This part takes the torque out of a robot joint's gear, 150 Nm at peak, and passes it to the next piece of the arm. The datum is the gear's output face; minus points away from the gear.

- Gear: an 85 mm outside diameter to centre on, and sixteen M4 threads on a 77 mm circle.
- A rotary seal for a 90 mm shaft runs between −5.2 and +1.8.
- Next piece: held by a V clamp with 30° flanks, its groove 6 mm wide at 95 mm diameter and its middle plane at −13. Its end has sixteen radial hollows with 30° flanks, between 85 and 95 mm diameter, one of them a square slot for an 8 mm lug.
- A wire tube, 17 mm across, is fixed here on the axis. Its wires leave through a nylon bush for a 19 mm hole.
- A wire clip needs an M3 thread 14 mm from the axis along the wires' way out, and 6.5 mm to the side. The wires go out on the side opposite the square slot.

Oil and grease are present. 18,000 a year.

Most faces are round and share one axis, so I turn the flange from bar and then drill it and cut the teeth. The teeth and the clamp's ridge are small for 150 Nm, which is why I take 7075-T6. Hard anodising gives the seal a surface that wears slowly.

A web 8 mm thick lies against the gear, with sixteen holes for M4 screws. At 38.5 mm radius each carries 150 / 0.0385 / 16 = 244 N. A skirt reaches 2.5 mm over the gear's 85 mm diameter and centres the flange. Its outside is the 90 mm seal land, and the same diameter runs on to become the clamp's neck.

The teeth stand between 85 and 95 mm diameter, with one square lug that sets the position. In the middle, the wire tube is bonded into a bore 5.7 mm deep, against a shoulder. A 19 mm recess on the other face takes the bush, and the clip's thread stays blind, so grease can't follow it.

CAD program (CadQuery, mm):

```python
"""Large output flange. The gear's output face lies at z = -57, and -z points away from the gear."""

from math import radians, tan
import cadquery as cq

PITCH = {3: 0.5}
CLEAR = {4: 4.5}
GLUE = 0.03  # gap of a bonded seat
LEAD = 0.4  # lead-in chamfer
TUBE_STOP = 2.3
WIRE_BUSH_WALL = 2
WIRE_BUSH_SEAT = 1.5
P_CLIP_W = 6
P_CLIP_REACH = 6.5
P_CLIP_THREAD = 5.2

out, band = 70, 13
gear_face = -57
spline_r, flange_t, land_r = 42.5, 8, 45
bolt, flange_bolts, flange_bolt_r = 4, 16, 38.5
tube_r, tube_bore_r = 17 / 2, 7.6
wire_bend = 9
front_anchor = wire_bend + 2 + P_CLIP_W / 2  # from the axis to the P-clip

CLAMP_R = 57
RIDGE, NECK, BORE = 9.5, 12, 14.5  # below the clamp's outer radius
FLANK = tan(radians(30))  # of teeth and V
RIDGE_HALF = 3
TEETH = 16
TOOTH_BASE = 1.15
TOOTH_TIP = 0.55
INDEX_W = 8
INDEX_TIP = 2
SHOULDER = band / 2

floor, skirt, mid = gear_face - flange_t, gear_face + 2.5, -out
tube_start = floor + TUBE_STOP
wire_bush_r = round(2 * tube_bore_r) / 2 + WIRE_BUSH_WALL


def tooth_half_width(z):
    return (z + TOOTH_BASE) / FLANK


def teeth(r):
    """Radial 30 degree teeth that point to -z; the square lug on +x sets the position."""
    inner, outer = r - BORE, r - RIDGE
    root, point = tooth_half_width(TOOTH_BASE), tooth_half_width(-TOOTH_TIP)
    length = outer - inner + 3
    side = cq.Workplane("YZ", origin=(inner - 2, 0, 0))
    tooth = (
        side.polyline([(root, TOOTH_BASE), (-root, TOOTH_BASE), (-point, -TOOTH_TIP), (point, -TOOTH_TIP)])
        .close()
        .extrude(length)
    )
    body = (
        side.center(0, (TOOTH_BASE - INDEX_TIP) / 2)
        .rect(INDEX_W, TOOTH_BASE + INDEX_TIP)
        .extrude(length)
    )
    for k in range(1, TEETH):
        body = body.union(tooth.rotate((0, 0, 0), (0, 0, 1), 360 * k / TEETH))
    ring = cq.Workplane("XY", origin=(0, 0, -SHOULDER)).circle(outer).circle(inner).extrude(2 * SHOULDER)
    return body.intersect(ring)


output_flange_profile = [
    # seat of the wire bush
    (tube_bore_r, floor + WIRE_BUSH_SEAT),
    (wire_bush_r, floor + WIRE_BUSH_SEAT),
    (wire_bush_r, floor + 0.3),
    (wire_bush_r + 0.3, floor),
    # clamped end, from its face over ridge and flank to the neck
    (CLAMP_R - BORE, floor),
    (CLAMP_R - BORE, mid + TOOTH_BASE),
    (CLAMP_R - RIDGE, mid + TOOTH_BASE),
    (CLAMP_R - RIDGE, mid + RIDGE_HALF),
    (CLAMP_R - NECK, mid + RIDGE_HALF + (NECK - RIDGE) * FLANK),
    # skirt around the gear
    (land_r, skirt - 0.8),
    (land_r - 0.8, skirt),
    (spline_r + LEAD, skirt),
    (spline_r, skirt - LEAD),
    (spline_r, gear_face),
    # seat of the tube
    (tube_r + GLUE + 0.3, gear_face),
    (tube_r + GLUE, gear_face - 0.3),
    (tube_r + GLUE, tube_start),
    (tube_bore_r, tube_start),
]

body = cq.Workplane("XZ").polyline(output_flange_profile).close().revolve(360, (0, 0), (0, 1))

bolt_holes = (
    cq.Workplane("XY", origin=(0, 0, gear_face))
    .polarArray(flange_bolt_r, 0, 360, flange_bolts)
    .circle(CLEAR[bolt] / 2)
    .extrude(-flange_t)
)
body = body.cut(bolt_holes)

# Blind thread of the P-clip, drilled two pitches deeper.
clip = cq.Workplane("XY", origin=(-front_anchor, -P_CLIP_REACH, floor))
body = body.cut(clip.circle(3 / 2).extrude(P_CLIP_THREAD))
body = body.cut(clip.circle((3 - PITCH[3]) / 2).extrude(P_CLIP_THREAD + 2 * PITCH[3]))

result = body.union(teeth(CLAMP_R).translate((0, 0, mid)))
```
